- Carries torque along a robot's forearm, from a pulley hub to a reducer, with two more shafts turning inside it.
- Distances from the hub's spline, rear edge:
  - hub: splined 0 to 20, plain bore 40.03 to 30; two M5 dog screws at 25, dogs 3.5 mm; the hub's own bearing at −6
  - ball bearing, 40 bore: 853 to 865
  - reducer input: plain 40.03 bore from 1,228, splined from 1,248, shoulder at 1,278
- Both splines have four ribs, 3.97 wide and 1 high.
- The front end must slide 2 mm each way, for tolerances and heat.
- Inside: bushes of 31.6 with O-rings for a 32 bore, pushed in from the rear; the inner shafts weigh 2.6 kg/m.
- 24 N m peak, 3,000 rpm; 400 pieces a year.

Speed sizes this shaft, not torque. A tube of 40 outside and 32 inside sees only 24,000 × 20 / 148,400 = 3.2 MPa. Over the 865 mm from the hub's bearing to the next one, with the inner shafts' mass, it whirls at about 6,300 rpm, twice its working speed.

Hollow hardened shafting comes ground to 40, which suits bearing and hubs as bought. So it is sawn to 1,276 mm and splined: four slots, 4.05 wide and 1.4 deep, at each end.

The rear slots run 23 mm, past the hub's ribs. Just ahead, two 3.5 mm holes take the dogs, which fix the shaft at this end only. The front slots run 34 mm, and the end stops 2 mm short of the reducer's shoulder, so it can slide.

Both ends and both mouths are ground with lead-ins of about 20°, 1.4 long, so the O-rings enter uncut. Further in they stay so, because the dog holes are only 2 mm deep. At 4.5 they would go through the wall of 4 and break into the bore 25 mm from the rear, where their edges could cut the O-rings as they pass. 2 mm takes the 1.25 mm dogs and leaves 0.95 mm of wall under the drill's point.

CAD program (OpenSCAD, mm):

```openscad
// A4 shaft. Z runs forward, to the reducer; the rear edge of the hub's spline, the brief's zero, is at z = -148.

$fn = 96;

DOG_D = 3.5;  // ISO 4028, M5: the dog's diameter
SPLINE_W = 4;  // straight-sided; the motor's peak gives 15 to 40 MPa on the flanks
SPLINE_DEEP = 1.4;
SPLINE_ANGLES = [45, 135, 225, 315];
SPLINE_SLOT = SPLINE_W + 0.05;
d = 40;  // outside
bore = 32;
span = [-148, 1128];  // from, to along the arm
SHAFT_SPLINES = [[-152, -125], [1094, 1132]];
SHAFT_LEAD = [0.5, 1.4];  // ground at 20 degrees on each end, and in each mouth
LOCK_Z = -123;  // dog-point screws keep a hub in its place along the shaft; the spline drives it
LOCK_DEEP = 2;  // stays clear of the bore, where O-rings pass

// (radius, z) along a shaft (side 1) or a bore (-1) with a lead-in at each end
function led_in(d, start, end, side) = [
    [d / 2 - side * SHAFT_LEAD[0], start],
    [d / 2, start + SHAFT_LEAD[1]],
    [d / 2, end - SHAFT_LEAD[1]],
    [d / 2 - side * SHAFT_LEAD[0], end]
];

function reversed(points) = [for (k = [len(points) - 1 : -1 : 0]) points[k]];

module oblong(w, h, r) {
    offset(r = r) square([w - 2 * r, h - 2 * r], center = true);
}

// A drilled hole down from z = 0, with the drill's point
module drilled(d, depth) {
    r = d / 2;
    rotate_extrude()
        polygon([[0, 0.5], [0, -depth - 0.6 * r], [r, -depth], [r, 0.5]]);
}

module lock_holes() {
    for (a = [0, 180])
        rotate([0, 0, a])
            translate([d / 2, 0, LOCK_Z])
                rotate([0, 90, 0])
                    drilled(DOG_D, LOCK_DEEP);
}

module spline_slots(start, end) {
    for (a = SPLINE_ANGLES)
        rotate([0, 0, a])
            translate([d / 2 - SPLINE_DEEP, 0, (start + end) / 2])
                rotate([0, 90, 0])
                    linear_extrude(2)
                        oblong(end - start, SPLINE_SLOT, SPLINE_W / 2);
}

difference() {
    rotate_extrude()
        polygon(concat(
            led_in(d, span[0], span[1], 1),
            reversed(led_in(bore, span[0], span[1], -1))
        ));
    lock_holes();
    for (s = SHAFT_SPLINES)
        spline_slots(s[0], s[1]);
}
```
